Please design an intermediate shaft for a robot's three-stage spur gearbox. It takes torque from one wheel and passes it on to the next.

Positions run along the shaft from the rear bearing's outer end.

- Ball bearings 10 x 22 x 6 at 0 to 6 mm and 37 to 43 mm.
- Driving wheel at 9 to 19 mm: bore 12 mm, keyway for a 4 mm key 10 mm long. It is pressed on from the rear.
- Driven wheel at 20.5 to 30.5 mm: module 1, 66 teeth, on a parallel axis 43 mm away.

Peak torque is 4.7 N m in both directions, at up to 1,300 rpm in grease. Backlash at the driven wheel should be about 0.05 mm, since it shows at the robot's hand. We need 3,000 a year.

At 43 mm centres with 66 teeth of module 1, the pinion must have 20 teeth. I cut them on the shaft itself. A separate pinion on a 12 mm seat would keep less than 1 mm between keyway and tooth root.

The tooth force is 4.7 / 0.01 = 470 N. Small teeth that meet often need a hard skin and a tough core, so I use 16MnCr5: turned, key-seated, hobbed with grinding stock on the flanks, case-hardened, and ground on its seats and teeth. Hardening can warp the teeth by a few hundredths of a millimetre, which is too much for a backlash of 0.05 mm.

The teeth run from 19 to 32 mm and overlap the driven wheel at both ends. The shaft is thinner than the 17.5 mm tooth root on either side, so the hob and the grinding wheel run out freely. The teeth are thinned by 0.03 mm for their share of the backlash.

The driving wheel presses on a 12.02 mm seat, against the end of the teeth. A 13 mm collar sets the front bearing at 37 mm. Journals of 10.01 mm give both bearings a light press fit.

The model, in CadQuery:

```python
"""Fast pinion shaft."""

import math
import cadquery as cq

EDGE_BREAK = 0.4
JOURNAL = 0.01
WHEEL_SEAT = 12.02
FAST_SHAFT = 174
FAST_WHEEL = 183
FAST_KEY_AT = FAST_WHEEL + 4.5 - FAST_SHAFT
KEY_WIDTH, KEY_LENGTH = 4, 10  # DIN 6885

# Idler pinion
module, count, start, end, thinning = 1, 20, 19, 32, 0.03


def polar(radius, angle):
    return radius * math.cos(math.radians(angle)), radius * math.sin(math.radians(angle))


def involute(pressure_angle):
    return math.tan(pressure_angle) - pressure_angle


def flank():
    """(radius, half angle of the tooth) from root to tip of a 20 degree involute."""
    pitch = module * count / 2
    base, root, tip = pitch * math.cos(math.radians(20)), pitch - 1.25 * module, pitch + module - 0.02
    at_pitch = (math.pi * module / 2 - thinning) / (2 * pitch) + involute(math.radians(20))
    side = []
    for r in (root, base, (base + tip) / 2, tip):
        roll = involute(math.acos(base / r)) if r > base else 0
        side.append((r, math.degrees(at_pitch - roll)))
    return side


# The (diameter, z) outline, with a lead-in on each outer corner
journal = 10 + JOURNAL
section = [
    (0, 0),
    (journal - 2 * EDGE_BREAK, 0),
    (journal, EDGE_BREAK),
    (journal, 6),
    (WHEEL_SEAT - 2 * EDGE_BREAK, 6),
    (WHEEL_SEAT, 6 + EDGE_BREAK),
    (WHEEL_SEAT, start),
    (22 - 2 * EDGE_BREAK, start),
    (22, start + EDGE_BREAK),
    (22, end - EDGE_BREAK),
    (22 - 2 * EDGE_BREAK, end),
    (13, end),
    (13, 37 - EDGE_BREAK),
    (13 - 2 * EDGE_BREAK, 37),
    (journal, 37),
    (journal, 43 - EDGE_BREAK),
    (journal - 2 * EDGE_BREAK, 43),
    (0, 43),
]
shaft = (
    cq.Workplane("XZ")
    .polyline([(d / 2, z) for d, z in section])
    .close()
    .revolve(360, (0, 0, 0), (0, 1, 0))
)

# Key seat of the wheel
key_floor = 12 / 2 - 0.6 * KEY_WIDTH
key_seat = (
    cq.Workplane("YZ", origin=(key_floor, 0, FAST_KEY_AT))
    .slot2D(KEY_LENGTH, KEY_WIDTH, 90)
    .extrude(12 / 2 + 0.1 - key_floor)
)

# Tooth gaps: a ring round the gear outline
side, step = flank(), 360 / count
gaps = cq.Workplane("XY", origin=(0, 0, start)).circle(module * (count / 2 + 2))
for k in range(count):
    up = [polar(r, k * step - a) for r, a in side]
    down = [polar(r, k * step + a) for r, a in side]
    gaps = gaps.lineTo(*up[0]) if k else gaps.moveTo(*up[0])
    gaps = (
        gaps.lineTo(*up[1])
        .threePointArc(up[2], up[3])
        .lineTo(*down[3])
        .threePointArc(down[2], down[1])
        .lineTo(*down[0])
    )
gaps = gaps.close().extrude(end - start)

result = shaft.cut(key_seat).cut(gaps)
```
